Design the pinion between the motor and the rear axle of a solar toy car; 20,000 a year.

Datum is the motor's mounting face, on the shaft's axis, with depths measured down the shaft. The shaft is 2.0 mm over its knurl and ends at 10.5 mm. The motor is lowered through a 6.3 mm hole in a 3 mm deck with the pinion already on.

It drives an acetal crown gear with 38 teeth, module 0.5, 20° pressure angle, at 3.8 to 1. That gear's teeth face the shaft and lie between 7.0 and 7.9 mm deep. Their tips are 2.1 mm from the shaft's axis and their roots 3.5 mm, and both can shift by 0.2 mm either way. The rear axle's top is at 16 mm.

Motor torque is 1.05 mN m stalled, and it runs at 1,760 rpm. There is no grease or cover.

The ratio fixes ten teeth, and the deck's hole limits the tips to less than 6.3 mm. I make them 6.2 mm across, so they engage the crown gear by 1.0 mm and keep 0.4 mm to its roots, or 0.2 mm when it shifts inward.

So few teeth need relief near the root. They are necked to 0.45 mm there, which lets the crown gear's tips swing through. Stalled, a tooth carries only 1.05/2.5 = 0.42 N.

Nylon runs dry against acetal, and injection moulding forms the teeth directly. The bore is 1.9 mm and is pressed on the 2.0 mm knurl, led in at both ends.

The pinion is 5 mm long. Set flush with the shaft's end, it covers 5.5 to 10.5 mm, and so spans the crown gear's teeth with room to spare. The teeth are chamfered at the lower end, which enters the hole and the mesh first.

The model, in CadQuery:

```python
"""Pinion. z = 0 is its upper end, 5.5 mm below the motor's mounting face, and z runs down the shaft."""

from math import acos, cos, hypot, radians, sin, tan
import cadquery as cq

PRESS_BORE = 1.9  # the pinion's seat on the shaft's knurl
BORE_LEAD = 0.3
MODULE = 0.5
PRESSURE_ANGLE = 20
PINION_TEETH = 10
PINION_TIP_R, PINION_ROOT_R, PINION_TOOTH, PINION_L = 3.1, 1.7, 0.82, 5
PINION_NECK = 0.45  # the teeth are undercut for the crown gear's tips
PINION_PITCH_R = MODULE * PINION_TEETH / 2
PINION_BASE_R = PINION_PITCH_R * cos(radians(PRESSURE_ANGLE))
TOOTH_FILLET = 0.15
TOOTH_CHAMFER = 0.4


def through_bore(diameter, end, start=0):
    """A bore from z = start to end, led in at both ends."""
    r = diameter / 2
    return (
        cq.Workplane("XZ")
        .polyline([(0, start), (r + BORE_LEAD, start), (r, start + BORE_LEAD), (r, end - BORE_LEAD), (r + BORE_LEAD, end), (0, end)])
        .close()
        .revolve(360, (0, 0), (0, 1))
    )


def pinion_half_angle(radius):
    """Half the angle that a pinion tooth takes up at this radius."""
    def involute(r):
        angle = acos(min(PINION_BASE_R / r, 1))
        return tan(angle) - angle
    return PINION_TOOTH / (2 * PINION_PITCH_R) + involute(PINION_PITCH_R) - involute(radius)


def flank(radius, side):
    return radius * cos(pinion_half_angle(radius)), side * radius * sin(pinion_half_angle(radius))


radii = [PINION_BASE_R + (PINION_TIP_R - PINION_BASE_R) * (k / 4) ** 2 for k in range(5)]
tooth = (
    cq.Workplane("XY")
    .moveTo(PINION_ROOT_R - 0.05, -PINION_NECK / 2)
    .lineTo(*flank(PINION_BASE_R, -1))
    .spline([flank(r, -1) for r in radii[1:]], includeCurrent=True)
    .threePointArc((PINION_TIP_R, 0), flank(PINION_TIP_R, 1))
    .spline([flank(r, 1) for r in reversed(radii[:-1])], includeCurrent=True)
    .lineTo(PINION_ROOT_R - 0.05, PINION_NECK / 2)
    .close()
    .extrude(PINION_L)
)

pinion = cq.Workplane("XY").circle(PINION_ROOT_R).extrude(PINION_L)
for k in range(PINION_TEETH):
    pinion = pinion.union(tooth.rotate((0, 0, 0), (0, 0, 1), k * 360 / PINION_TEETH))
pinion = (
    pinion.edges("|Z")
    .filter(lambda e: hypot(e.Center().x, e.Center().y) < PINION_ROOT_R + 0.01)
    .fillet(TOOTH_FILLET)
)
pinion = pinion.cut(through_bore(PRESS_BORE, PINION_L))

# The teeth are chamfered at the end that goes through the deck and into mesh
chamfer = (
    cq.Workplane("XZ")
    .polyline([
        (PINION_TIP_R - TOOTH_CHAMFER, PINION_L),
        (PINION_TIP_R + TOOTH_CHAMFER, PINION_L - 2 * TOOTH_CHAMFER),
        (PINION_TIP_R + TOOTH_CHAMFER, PINION_L),
    ])
    .close()
    .revolve(360, (0, 0), (0, 1))
)

result = pinion.cut(chamfer)
```
